- 10,000 a year. Guides two gripper jaws and carries their levers. Datum: centre of the rear face; x forward, y across, z through the thickness.
- Housing behind: M2.5 threads at y ±9.2; 2 mm dowels, 3.2 mm deep, at (9.2, 4.5) and (−9.2, −4.5). A 12.7 mm plug pushes forward with 122 N.
- Rod head, 7.6 x 4.1 mm, sweeps x 1.4 to 11.6 on the axis.
- Levers 4.2 mm thick, hubs 5 mm, on 2 x 12 mm pins at x 6.5, y ±9.2. A cap outside keeps the pins.
- Jaw feet 6.96 wide, 3.06 high from x 8.5, then a web 4.2 thick and 2.6 high; from x 14.2 the jaw is 6.96 wide again. They slide 3.2 mm outward from y 0.5 to 14.8. Each takes 3 N m.
- Cap's inside: 30.2 x 13.7 mm. Clips run within y ±2.5, outside z 4.55; two hooks reach in to z 4.1 and catch at x 8. They hold a small cover, which rests on the front face at x 14.8.
- A band round the rear end, x 0 to 2.6, is 29.96 x 13.56 mm inside. Its tabs, 1.4 mm thick, lie on the housing beyond y ±12.3, and the guide holds them down.
- Greased; coating can't be masked.

The jaws' play depends on one T-slot, so I mill this from 6061-T6 bar with the whole slot in one set-up, then hard anodise it all over. The slot is cut 0.03 mm over and ends at 7.00 by 3.10 mm, which leaves the feet 0.04 mm.

Two tongues 2.5 mm thick hold the feet down. Fully open, 11 mm of foot is left inside, and 3 N m then stresses the 3.2 mm cheeks to about 120 MPa at the loaded end, under half of yield. The clip channels thin the cheeks to 1 mm within 2.5 mm of the middle, but there the tongues bridge the 5 mm as short beams.

A 4.4 mm slot below takes the levers. Their pin holes are reamed from one side down to a shoulder, so pins slip in without pressing near the rails. The screw heads are sunk to 1.1 mm from the rear face, under the lever hubs. Steps 1.5 mm deep trap the tabs.

CAD program (FreeCAD, mm):

```python
"""Guide. x counts from the gripper's rear face: the datum, the centre of the guide's own rear face, is at x = 35 here."""

import FreeCAD as App
import Part
from FreeCAD import Vector
from math import radians, sqrt, tan

WIDTH = 32
THICK = 15.5
FACET_Z, FACET_BACK = 4.35, 0.5  # the narrow sides fall back toward the broad faces
EDGE_R = 0.3
SHOULDER_X = 35
LEAD_IN = 0.3
COAT = 0.03  # hard anodising all over housing and guide: half of it grows out of each face, so their bores and slots are cut this much over
POINT = 140  # the drills' point angle
PLASTIC_PLAY, LATCH_PLAY = 0.1, 0.15  # ahead of the band's tabs, and beside them
GUIDE_END, GUIDE_W, GUIDE_T = 49.8, 29.8, 13.4
CHANNEL_X, CHANNEL_W = 43.5, 7  # as coated
TONGUE_X0, TONGUE_X1 = 46.6, 49.1  # as coated
SLOT_W, SLOT_X = 4.4, 37.6  # between the tongues, and on down to the base for the levers
WINDOW_L, WINDOW_R = 10, 2  # in the base, for the rod's head
CLIP_W, CLIP_Z = 5, 4.5  # a channel outside each cheek, for the cap's claws and the cover's legs
NOTCH_X, NOTCH_L, NOTCH_W, NOTCH_DEEP = 43, 4.6, 2, 0.5  # in its floor, for the cover's hooks
M2_5_CLEAR = 2.9
BOLT_X = 36.1
BOLT_ROOM = 4.9
LOCATOR_Z = 4.5
LOCATOR_DEEP = 3.2
PIVOT_X, PIVOT_Y = 41.5, 9.2
PIN_D = 2
PIN_FLOOR = -5.4
PIN_VENT = 1.5
PIN_LEAD = 0.3
PIN_HOLE, PIN_DRILL, REAM_ROOM = PIN_D + 0.02 + COAT, 1.9, 0.6
CATCH_Z = 1.4
TAB_Y = 12.3
STEP_DEEP, STEP_Y = CATCH_Z + PLASTIC_PLAY, TAB_Y - LATCH_PLAY  # under the guide's ends, for the tabs
CAP_SLOT = 7.3
SIDES = (180, 0)  # near and far: the gripper repeats itself half a turn about its axis


def on_sides(shape):
    return [shape.rotated(Vector(0, 0, 0), Vector(1, 0, 0), side) for side in SIDES]


def outline(width, thick):
    """Corners of the body's section: a rectangle with faceted narrow sides."""
    back = FACET_BACK * (thick / 2 - FACET_Z) / (THICK / 2 - FACET_Z)
    half = [(width / 2 - back, -thick / 2), (width / 2, -FACET_Z), (width / 2, FACET_Z), (width / 2 - back, thick / 2)]
    return half + [(-y, -z) for y, z in half]


def turned(points):
    """A solid of revolution about z, from (diameter, z) corners."""
    corners = [Vector(d / 2, 0, z) for d, z in points]
    face = Part.Face(Part.makePolygon(corners + corners[:1]))
    return face.revolve(Vector(0, 0, 0), Vector(0, 0, 1), 360)


def drill_tip(d):
    return d / 2 / tan(radians(POINT / 2))


def pin_hole(deep, blind=True):
    """The room of a reamed hole for a pin, down from z = 0; a blind one is drilled a little deeper."""
    floor = [(PIN_DRILL, -deep), (PIN_DRILL, -deep - REAM_ROOM), (0, -deep - REAM_ROOM - drill_tip(PIN_DRILL))] if blind else [(0, -deep)]
    return turned([(0, 0), (PIN_HOLE + 2 * PIN_LEAD, 0), (PIN_HOLE, -PIN_LEAD), (PIN_HOLE, -deep), *floor])


corners = [Vector(SHOULDER_X, y, z) for y, z in outline(GUIDE_W, GUIDE_T)]
guide = Part.Face(Part.makePolygon(corners + corners[:1])).extrude(Vector(GUIDE_END - SHOULDER_X, 0, 0))
guide = guide.makeFillet(EDGE_R, [e for e in guide.Edges if e.BoundBox.XLength > 1 and abs(e.CenterOfMass.z) > FACET_Z + 1])
side = LEAD_IN * sqrt(2)
bevel = Part.makeBox(side, WIDTH, side, Vector(-side / 2, -WIDTH / 2, -side / 2)).rotated(Vector(0, 0, 0), Vector(0, 1, 0), 45)
guide = guide.cut([bevel.translated(Vector(x, 0, s * GUIDE_T / 2)) for x in (SHOULDER_X, GUIDE_END) for s in (1, -1)])

# T-slot with two tongues, and the levers' slot under it
guide = guide.cut(Part.makeBox(GUIDE_END, WIDTH, SLOT_W, Vector(SLOT_X, -WIDTH / 2, -SLOT_W / 2)))
channel_w = CHANNEL_W + COAT
guide = guide.cut(Part.makeBox(TONGUE_X0 - CHANNEL_X + COAT, WIDTH, channel_w, Vector(CHANNEL_X - COAT / 2, -WIDTH / 2, -channel_w / 2)))
guide = guide.cut(Part.makeBox(GUIDE_END, WIDTH, CAP_SLOT, Vector(TONGUE_X1, -WIDTH / 2, -CAP_SLOT / 2)))

# base: the rod's window, screws, dowels, and steps for the band's tabs
window = Part.makeBox(SLOT_X - SHOULDER_X, WINDOW_L, SLOT_W, Vector(SHOULDER_X, -WINDOW_L / 2, -SLOT_W / 2))
window = window.makeFillet(WINDOW_R, [e for e in window.Edges if e.BoundBox.XLength > 1])
guide = guide.cut(window)
for y in (-PIVOT_Y, PIVOT_Y):
    guide = guide.cut(Part.makeCylinder(M2_5_CLEAR / 2, GUIDE_END - SHOULDER_X, Vector(SHOULDER_X, y, 0), Vector(1, 0, 0)))
    guide = guide.cut(Part.makeCylinder(BOLT_ROOM / 2, GUIDE_END - BOLT_X, Vector(BOLT_X, y, 0), Vector(1, 0, 0)))
locator = pin_hole(LOCATOR_DEEP).rotated(Vector(0, 0, 0), Vector(0, 1, 0), -90)
guide = guide.cut(on_sides(locator.translated(Vector(SHOULDER_X, PIVOT_Y, LOCATOR_Z))))
guide = guide.cut(on_sides(Part.makeBox(STEP_DEEP, WIDTH / 2 - STEP_Y, THICK, Vector(SHOULDER_X, STEP_Y, -THICK / 2))))

# cheeks: pivot holes, and the channels for the clips
for y in (-PIVOT_Y, PIVOT_Y):
    guide = guide.cut(pin_hole(GUIDE_T / 2 - PIN_FLOOR, blind=False).translated(Vector(PIVOT_X, y, GUIDE_T / 2)))
    guide = guide.cut(Part.makeCylinder(PIN_VENT / 2, GUIDE_T, Vector(PIVOT_X, y, -GUIDE_T / 2)))
guide = guide.cut(on_sides(Part.makeBox(2 * GUIDE_END, CLIP_W, THICK, Vector(0, -CLIP_W / 2, CLIP_Z))))
x0, x1 = NOTCH_X - NOTCH_W, NOTCH_X
xm, y1 = NOTCH_X - NOTCH_W / 2, (NOTCH_L - NOTCH_W) / 2
a, b = Vector(x0, -y1, CLIP_Z), Vector(x0, y1, CLIP_Z)
c, d = Vector(x1, y1, CLIP_Z), Vector(x1, -y1, CLIP_Z)
notch = Part.Wire([
    Part.LineSegment(a, b).toShape(),
    Part.Arc(b, Vector(xm, NOTCH_L / 2, CLIP_Z), c).toShape(),
    Part.LineSegment(c, d).toShape(),
    Part.Arc(d, Vector(xm, -NOTCH_L / 2, CLIP_Z), a).toShape(),
])
guide = guide.cut(on_sides(Part.Face(notch).extrude(Vector(0, 0, -NOTCH_DEEP))))

result = guide.removeSplitter()
Part.show(result)
```
